We need the left flank cover of a round hospital disinfection robot, 480 mm in diameter, 300 a year; bearings run from the front toward the left, heights from the floor. It closes bearings 31.7° to 130° from 392 to 1055 mm, between door (lower corner R10), rear cover, skirt and a front panel above whose inner corner is R30, and is carried by frame decks of 236.5 mm radius with top faces at 395, 884 and 1043. It must leave room for a lamp panel (406 to 870 high) that sweeps 70.4 mm about an upright axis 200 mm out at 60°, an air grille (43.6° to 76.4°, 878 to 980), a handle foot 30 wide and 45 high, centred at 93.6° and 960, and a 12 mm push-button body at 35° and 573, while standing daily peroxide wiping and a 130 N lean.

The flank is part of a plain cylinder, so it needs no mould: I cut it flat by laser from 3 mm ABS, bend it hot over a drum and paint the outside. Flat, it is about 416 by 663 mm.

The lamp bay spans 33°, from 403 to 872 mm. Its inner edges lie 72.6 mm from the panel's axis, so the panel turns past with 2.2 mm to spare. The grille's window follows its outline with 0.5 mm above and below. Only a 5.5 mm bridge remains between the two windows; it is the weakest place and needs support during bending. The handle's window is 32 by 46 mm.

The upper front corner has R36, which clears the neighbour's R30. A small gusset with a concave edge fills the space under the door's round corner. Blocks bonded inside can carry the shell on the decks, which leaves its face free of screws.

Without ribs the shell would not stand the lean. The strip between door and lamp bay is 49 mm wide and spans 489 mm from deck to deck with both edges free: 130 N at its middle give 15.9 N m and about 215 MPa, and ABS yields at about 40. So after bending I bond an upright ABS rib, 20 mm deep and 6 thick, inside at 37.5° from 406 to 879 mm, and another at 82.5° for the bay's rear edge. With its rib the strip bears about 20 MPa; it still gives up to 11 mm, and springs back. Both ribs clear the panel's sweep, and the front one clears the push-button.

The model, in CadQuery, which still lacks the blocks:

```python
"""Left shell."""

import math
import cadquery as cq

WALL = 3
SEAM = 0.5
BODY_R, BODY_Z = 240, 392
DOOR_Z = (395.5, 869)
DOOR_CORNER = 10
SHELL_TOP_Z, SHELL_SPAN, SHELL_CORNER = 1055, (31.7, 130), 36
BAY, BAY_HALF, BAY_Z = 60, 16.5, (403, 872)
GRILLE_Z = (878, 980)
SHELL_RIB, SHELL_RIB_AT, SHELL_RIB_Z = (20, 6), 22.5, (406, 879)  # depth and thickness; degrees from the bay's middle
BUTTON = 35
BUTTON_Z = 573
BUTTON_HOLE = 12
HANDLE_Z = 960
HANDLE_BAR = (10, 45)
GLUE = 0.15
TUBE = 20
HANDLE_UPRIGHT = (215, 15)
FORK = (30, TUBE + 0.3, 16.5)


def radial(r, bearing, z):
    """A place on the round body: z outward, y up."""
    a = math.radians(bearing)
    return cq.Workplane(cq.Plane(
        origin=(r * math.sin(a), -r * math.cos(a), z),
        xDir=(math.cos(a), math.sin(a), 0),
        normal=(math.sin(a), -math.cos(a), 0),
    ))


def curved(r, thickness, span, heights):
    """A part of a cylinder's wall, of outer radius r, between two bearings."""
    return (
        cq.Workplane("XZ")
        .moveTo(r - thickness, heights[0])
        .rect(thickness, heights[1] - heights[0], centered=False)
        .revolve(span[1] - span[0], (0, 0), (0, 1))
        .rotate((0, 0, 0), (0, 0, 1), span[0] - 90)
    )


def degrees_of(width):
    return math.degrees(width / BODY_R)


foot = 90 + degrees_of(HANDLE_UPRIGHT[1])
corner, corner_z = SHELL_SPAN[0] - degrees_of(DOOR_CORNER + GLUE), DOOR_Z[0] + DOOR_CORNER - 2 * SEAM
windows = [
    (BAY, BAY_HALF, BAY_Z),
    (BAY, BAY_HALF, (GRILLE_Z[0] - SEAM, GRILLE_Z[1] + SEAM)),
    (foot, degrees_of(FORK[0] / 2 + 1), (HANDLE_Z - HANDLE_BAR[1] / 2 - SEAM, HANDLE_Z + HANDLE_BAR[1] / 2 + SEAM)),
]

shell = (
    curved(BODY_R, WALL, SHELL_SPAN, (BODY_Z + GLUE, SHELL_TOP_Z))
    .edges(">Z").edges("<Y").fillet(SHELL_CORNER)
)
shell = shell.union(
    curved(BODY_R, WALL, (corner + degrees_of(WALL), SHELL_SPAN[0]), (BODY_Z + GLUE, corner_z))
)  # gusset under the door's corner
shell = shell.cut(radial(BODY_R + 1, corner, corner_z).circle(DOOR_CORNER).extrude(-2 * WALL))

for middle, half, heights in windows:
    shell = shell.cut(curved(BODY_R + 1, 2 * WALL, (middle - half, middle + half), heights))

for a in (-SHELL_RIB_AT, SHELL_RIB_AT):  # bonded ribs, drawn into the wall
    shell = shell.union(
        radial(BODY_R - WALL / 2, BAY + a, sum(SHELL_RIB_Z) / 2)
        .rect(SHELL_RIB[1], SHELL_RIB_Z[1] - SHELL_RIB_Z[0])
        .extrude(-(SHELL_RIB[0] + WALL / 2))
    )

shell = shell.cut(radial(BODY_R + 1, BUTTON, BUTTON_Z).circle(BUTTON_HOLE / 2).extrude(-2 * WALL))

result = shell
```
